Seal the joint between a plastic controller box and its metal lid against dust. The unit works indoors near oiled machinery, and the lid may be opened a few times in its life.

Both outlines are 64 x 42 with 3.5 corner radii. The box's rim is 2 wide, measured from outside, and widens at the corners round four round lands, 3.8 across, at ±27.8 and ±16.8 from the centre. The lid's screws go through these lands, and the lid comes to rest on them, 0.8 above the rim. Ribs under the lid reach down inside, 2.2 from the outside. Nothing may bulge into view. 4,000 a year.

The lands fix the closed gap at 0.8, so the sheet's thickness sets the squeeze. One millimetre gives a fifth, enough for dust without bowing the lid between its screws. NBR stands the oil.

The outline is drawn in 0.6 from the box's edge, because the squeezed rubber keeps its volume and needs room to spread. Drawn in only 0.15, the rim would be 1.85 along the sides; at 0.8 high it would spread to 2.31, 0.23 to each side, and stand out by about 0.08, more beside the lands. At 0.6 the rim is 1.4 and spreads 0.18 to each side; beside the lands, the 1.6 outside each hole spreads by 0.4, of which the hole's play takes 0.1 and 0.3 goes outward, still out of view. Such a rim is too narrow for a steel-rule die, so the gasket is cut from sheet by laser. The inner edge follows the rim, and the lid's ribs pass inside it.

At the corners the gasket widens with the rim and has 4.0 holes over the 3.8 lands. These four holes also hold it in place while the lid goes on, so it needs no glue and can be changed.

The part in build123d (millimetres):

```python
"""Gasket."""

from build123d import *

BOX_L = 64
BOX_W = 42
BOX_R = 3.5
BOX_WALL = 2
GASKET_T = 1
LAND_D = 3.8
LID_SCREWS = [(i * 27.8, j * 16.8) for i in (-1, 1) for j in (-1, 1)]
DOWN = (Align.CENTER, Align.CENTER, Align.MAX)
CUT = Mode.SUBTRACT


def outline(points, plane=Plane.XY):
    """A polygon; a third number rounds that corner."""
    with BuildSketch(plane) as sketch:
        Polygon(*[p[:2] for p in points], align=None)
        for radius in sorted({p[2] for p in points if len(p) > 2}):
            corners = [Vector(p[:2]) for p in points if p[2:] == (radius,)]
            fillet([v for v in sketch.vertices() if any((Vector(v) - c).length < 1e-6 for c in corners)], radius)
    return sketch.sketch


def mirrored(half):
    """The whole outline from the half at positive x."""
    return [*half, *[(-p[0], *p[1:]) for p in reversed(half) if p[0]]]


def pad(x0, x1, y0, y1, radius=0, plane=Plane.XY):
    with BuildSketch(plane) as sketch:
        with Locations(((x0 + x1) / 2, (y0 + y1) / 2)):
            if radius:
                RectangleRounded(abs(x1 - x0), abs(y1 - y0), radius)
            else:
                Rectangle(abs(x1 - x0), abs(y1 - y0))
    return sketch.sketch


def level(z):
    return Plane.XY.offset(z)


def drill(d, depth):
    """A hole downward from each current location."""
    Cylinder(d / 2, depth, align=DOWN, mode=CUT)


def box_outline(inset=0.0, z=0.0):
    return pad(inset - BOX_L / 2, BOX_L / 2 - inset, inset - BOX_W / 2, BOX_W / 2 - inset, max(BOX_R - inset, 1), level(z))


def box_room(inset, z, post=3):
    """The inside of frame and gasket, with the corners left for the screws."""
    a, b = BOX_L / 2 - inset, BOX_W / 2 - inset
    x, y = LID_SCREWS[3][0] - post, LID_SCREWS[3][1] - post
    return outline(mirrored([(x, -b, 0.8), (x, -y, 2.5), (a, -y, 0.8), (a, y, 0.8), (x, y, 2.5), (x, b, 0.8)]), level(z))


with BuildPart() as gasket:
    extrude(box_outline(0.6), GASKET_T)  # room for the squeezed rubber to spread out of view
    extrude(box_room(BOX_WALL, 0), GASKET_T, dir=(0, 0, 1), mode=CUT)
    with Locations(*[(x, y, GASKET_T) for x, y in LID_SCREWS]):
        drill(LAND_D + 0.2, GASKET_T)

result = gasket.part
```
